Back shell of a two-handed drone remote, 200,000 a year. Positions in mm from the middle of the bottom edge, depths behind the seam.
- Front shell's rim: a 1.5 wall, 151 wide at the bottom, 155 at y 76, narrowing to a block 91 wide that ends at y 94.
- The front has bosses with 1.75 pilot holes at (±60, 5) and (±40, 89), ending at the seam. A bar at the top has 1.35 pilot holes at (±20, 90.6).
- The circuit board's underside is at 2.2. Thumb sticks press on it at (±56.5, 57).
- A cell of 53 x 34 x 5 is taped to this shell's floor behind the board, centred at y 52, with leads from one end.
- Buzzer at (36, 53).
- A charging socket at the bottom middle needs 8.2 of width, to 1.3 deep.
- Shoulder keys 20 long at (±57, 80.6), sloping 12.7°, reach 2.5 deep.

The two shells must not slide on each other when gripped.

This is a tray in ABS with 1.5 mm walls, 12 mm deep. That holds the 5 mm cell on the floor and leaves 3.3 mm between it and the board. The outer edges are rounded by 4 mm for the hands.

Six towers meet the front's bosses and the bar. Their screw heads are sunk to 1.5 mm from the seam, so short screws still reach well into the pilots.

Thumb force on the sticks would bend the board, so two of the eight rests under it stand right behind the sticks. Four ribs hold the cell's ends, with a 9 mm gap between each pair for the leads. Three slots let the buzzer out.

Four tongues along the sides rise 1.6 mm into the front shell and stop the halves from sliding sideways; lengthways only the screws hold them. The notches for socket and shoulder keys open at the rim, with sides that lean 3°, so the core forms them and the mould needs no slide.

The part in CadQuery (millimetres):

```python
"""Remote back. Seen from the front, x points right and y up; z points to the front, with the seam at z = -11."""

import math
import cadquery as cq

DRAFT = 1.0
SHUT_OFF = 3  # draft of the openings in a rim, where cavity and core shut on each other
PLAY = 0.2  # between mouldings that move
CLEAR = {1.4: 1.6, 1.7: 2.0, 2.2: 2.5}
SINK = {1.4: 3.2, 1.7: 3.8, 2.2: 4.8}
SIDES = (1, -1)
R_WALL, R_DRAFT, R_SEAM, R_BACK = 1.5, 2, -11, -23
R_PLAN = [(75.5, 0, 13), (77.5, 76, 7), (45, 83.3, 20)]
R_TOWER_HALF, R_TOWER_FROM, R_TOP = 45.5, 71.5, 94
STICK_X = 56.5
STICK_Y = 57
SHOULDER_AT, SHOULDER_SLOPE, SHOULDER_KEY = (57, 80.6, -10), 12.7, (20, 7)
R_SCREWS, BAR_SCREW = [(60, 5), (40, 89)], (20, 90.6)
R_BOARD_Z, R_BOARD_THICK = -13.2, 1.2
R_CELL = (53, 34, 5)
R_CELL_Y = 52
R_BUZZER = (36, 53)


def mirrored(half):
    """A whole outline from its right half."""
    return list(half) + [(-x, *rest) for x, *rest in reversed(half) if x]


def rect(x0, x1, y0, y1, r=0.0):
    return [(x0, y0, r), (x1, y0, r), (x1, y1, r), (x0, y1, r)]


def pad(wide, long, r=0.0):
    return rect(-wide / 2, wide / 2, -long / 2, long / 2, r)


def pairs(*places):
    """Each place, and its twin on the left."""
    return [(side * x, *rest) for x, *rest in places for side in SIDES]


def lean(height, draft=DRAFT):
    return abs(height) * math.tan(math.radians(draft))


def outline(corners, z=0.0, inset=0.0):
    """A closed wire at height z through corners (x, y, radius), moved inward by inset."""
    if sum(a[0] * b[1] - b[0] * a[1] for a, b in zip(corners, corners[1:] + corners[:1])) < 0:
        corners = corners[::-1]
    points, turns = [cq.Vector(x, y, z) for x, y, _ in corners], []
    for k, ((_, _, radius), point) in enumerate(zip(corners, points)):
        a = (point - points[k - 1]).normalized()
        b = (points[(k + 1) % len(points)] - point).normalized()
        angle = math.atan2(a.cross(b).z, a.dot(b))
        point = point + cq.Vector(0, 0, 1).cross(a + b) * (inset / (1 + a.dot(b)))
        if radius:
            radius = max(radius - inset * math.copysign(1, angle), 0.15)
        run = radius * math.tan(abs(angle) / 2)
        bulge = (b - a).normalized() * (radius / math.cos(angle / 2) - radius)
        turns.append((point - a * run, point + bulge, point + b * run, radius))
    edges = []
    for (start, middle, end, radius), following in zip(turns, turns[1:] + turns[:1]):
        if radius:
            edges.append(cq.Edge.makeThreePointArc(start, middle, end))
        edges.append(cq.Edge.makeLine(end, following[0]))
    return cq.Wire.assembleEdges(edges)


def prism(corners, z0, z1, inset=0.0, draft=DRAFT):
    """An outline at z0, extruded to z1 with draft."""
    wires = [outline(corners, z0, inset), outline(corners, z1, inset + lean(z1 - z0, draft))]
    return cq.Workplane(obj=cq.Solid.makeLoft(wires, True))


def pins(places, d, z0, z1, draft=DRAFT):
    """Round bosses or cores of diameter d at z0, drafted toward z1."""
    return (
        cq.Workplane("XY", origin=(0, 0, z0))
        .pushPoints(places)
        .circle(d / 2)
        .extrude(z1 - z0, taper=draft)
    )


R_BOARD_TOP = R_BOARD_Z + R_BOARD_THICK


def remote_body(inset=0.0):
    """The back half of the remote from its seam, or with an inset the room in it."""
    plan, tower = (
        prism(corners, R_SEAM + bool(inset), R_BACK + inset, inset, R_DRAFT)
        .edges("<Z")
        .fillet(4 - inset)
        for corners in (mirrored(R_PLAN), rect(-R_TOWER_HALF, R_TOWER_HALF, R_TOWER_FROM, R_TOP, 5.5))
    )
    return plan.union(tower)


def remote_openings():
    """Notches in the rim for the shoulder keys and the USB socket."""
    end, (long, wide) = SHOULDER_AT[2] - (SHOULDER_KEY[1] / 2 + PLAY), (SHOULDER_KEY[0], 4.4)
    openings = prism(rect(-4.4, 4.4, -1, 2.5), R_SEAM + 1, R_BOARD_TOP + 1.5 - 1.8, draft=SHUT_OFF)
    for side in SIDES:
        notch = (
            prism(pad(long + 1, wide), R_SEAM + 1, end, draft=SHUT_OFF)
            .rotate((0, 0, 0), (0, 0, 1), -side * SHOULDER_SLOPE)
            .translate((side * SHOULDER_AT[0], SHOULDER_AT[1] - 0.5, 0))
        )
        openings = openings.union(notch)
    return openings


def make_remote_back():
    floor = R_BACK + R_WALL
    screws = ((pairs(*R_SCREWS), 2.2), (pairs(BAR_SCREW), 1.7))

    part = remote_body().cut(remote_body(R_WALL))
    room = remote_body(R_WALL / 2)
    for places, d in screws:
        part = part.union(pins(places, SINK[d] + 2.8, R_BACK, R_SEAM, draft=0.6).intersect(room))
    for places, d in screws:
        part = part.cut(pins(places, SINK[d] + 0.2, R_BACK - 0.1, R_SEAM - R_WALL, draft=0.6))
        part = part.cut(pins(places, CLEAR[d], R_BACK, R_SEAM + 1, draft=0))

    # ribs at the cell's ends, with a gap for its leads
    rib = prism(pad(1.2, 9), floor - 0.3, floor + 3.5)
    for x, y in pairs((R_CELL[0] / 2 + 1, R_CELL_Y - 9), (R_CELL[0] / 2 + 1, R_CELL_Y + 9)):
        part = part.union(rib.translate((x, y, 0)))

    for side in SIDES:  # tongues that locate the front shell
        for y in (26, 50):
            x = R_PLAN[0][0] + (R_PLAN[1][0] - R_PLAN[0][0]) * y / R_PLAN[1][1] - R_WALL
            part = part.union(
                prism(rect(side * (x - 1.5), side * (x + 0.4), y - 3, y + 3), floor + 0.5, R_SEAM, draft=0.6)
            ).union(
                prism(rect(side * (x - 1.35), side * (x - 0.2), y - 2.8, y + 2.8), R_SEAM, R_SEAM + 1.6, draft=4)
            )

    # rests under the board
    part = part.union(pins(pairs((52, 25), (10, 26), (50, 72), (STICK_X, STICK_Y)), 2.6, floor - 0.3, R_BOARD_Z))

    # sound slots
    slot = prism(pad(1.4, 8, 0.6), floor + 0.1, R_BACK - 0.1)
    for dx in (-2.6, 0, 2.6):
        part = part.cut(slot.translate((R_BUZZER[0] + dx, R_BUZZER[1], 0)))

    return part.cut(remote_openings())


result = make_remote_back()
```
